This panel closes the back of a robot's base and carries its connections. We need 500 a year. Datum: the panel's middle.

The base has a recess of 117 × 167 mm with four M4 threads on 101 × 132 mm. The window behind it is 90 × 144 mm; everything on the inside must pass it.

To carry:
- Power socket: flange 42 mm square, hole Ø31, M3 screws on 34 mm square.
- Signal socket: flange 33 mm, hole Ø22, M3 on 26 mm square.
- Two air unions, hole Ø12.3.
- One user socket, M16 thread with a flat 7.2 mm from its axis.
- Inside: a circuit board, 84 × 34 mm, M3 on 76 × 26 mm; and a cell holder, 66 × 31 mm, two M3 threads 32 mm apart.
- Three M4 earth points, one wire each.

The panel is itself earthed. It must come off with everything attached. Dry workshop.

Everything has to sit within a 90 mm wide window, so I stack it in rows. The two sockets are at the bottom, 50 mm below the middle. Unions, user socket and two earth points lie 16 mm below it, the cell holder 13 mm above and the board 52 mm above. The third earth point is at the right, 2 mm above the middle.

It is a flat 2 mm sheet of DC01, 112 × 162 mm, which leaves 2.5 mm of play all round in the recess. The outline and the openings are laser cut in one go, and the holes for pressed-in parts are then reamed to size. The user socket's hole has a flat, so the socket can't turn while it is nutted.

Twelve Ø4.2 holes take pressed-in M3 nuts and standoffs, and three Ø4 holes take earth studs. Sockets and board therefore need no loose nuts behind the panel. The sheet is powder coated with these places masked, so that studs and standoffs touch bare steel.

CAD program (CadQuery, mm):

```python
"""Connector panel. The origin is the middle of its inner face; seen from outside, x points right, y up and z toward the viewer."""

import math
import cadquery as cq

CLEAR = {3: 3.4, 4: 4.5, 5: 5.5, 6: 6.6, 8: 9}  # ISO 273 medium clearance holes
THIN = 2
CLINCH = {3: (4.2, 6.3, 1.5), 4: (5.4, 7.9, 2)}  # self-clinching nuts: hole, body and height


def corners(width, height, centre=(0, 0)):
    return [(centre[0] + i * width / 2, centre[1] + j * height / 2) for i, j in ((1, 1), (-1, 1), (-1, -1), (1, -1))]


PANEL_W = 112
PANEL_H = 162
PANEL_R = 8
PANEL_POINTS = corners(101, 132)
POWER_SOCKET = dict(at=(-20, -50), pitch=34, hole=31)
SIGNAL_SOCKET = dict(at=(24, -50), pitch=26, hole=22)
SOCKET_POINTS = [
    p for socket in (POWER_SOCKET, SIGNAL_SOCKET) for p in corners(socket["pitch"], socket["pitch"], socket["at"])
]
PANEL_UNIONS, PANEL_USER, UNION_HOLE = [(-21, -16), (21, -16)], (0, -16), 12.3
USER_THREAD = 16
USER_FLAT = 7.2
USER_PLAY = 0.15
PANEL_EARTHS = [(-39, -16), (39, -16), (39, 2)]
HOLDER_AT = (0, 13)
CELL_PITCH = 16
HOLDER_POINTS = [(HOLDER_AT[0] + u, HOLDER_AT[1]) for u in (-CELL_PITCH, CELL_PITCH)]
BOARD_AT = (0, 52)
BOARD_POINTS = corners(76, 26, BOARD_AT)


def user_outline(at, play=0):
    """A user socket's thread, with the flat that keeps it from turning in its panel."""
    r, flat = USER_THREAD / 2 + play, USER_FLAT + play
    half = math.sqrt(r**2 - flat**2)
    return (
        cq.Workplane("XY", origin=(at[0], at[1], 0))
        .moveTo(flat, -half)
        .lineTo(flat, half)
        .threePointArc((-r, 0), (flat, -half))
        .close()
    )


panel = (
    cq.Workplane("XY")
    .box(PANEL_W, PANEL_H, THIN, centered=(True, True, False))
    .edges("|Z")
    .fillet(PANEL_R)
    .faces(">Z")
    .workplane()
)
for d, points in (
    (POWER_SOCKET["hole"], [POWER_SOCKET["at"]]),
    (SIGNAL_SOCKET["hole"], [SIGNAL_SOCKET["at"]]),
    (UNION_HOLE, PANEL_UNIONS),
    (CLEAR[4], PANEL_POINTS),
    (CLEAR[3], HOLDER_POINTS),
    (CLINCH[3][0], SOCKET_POINTS + BOARD_POINTS),
    (4, PANEL_EARTHS),
):
    panel = panel.pushPoints(points).hole(d)

result = panel.cut(user_outline(PANEL_USER, USER_PLAY).extrude(THIN))
```
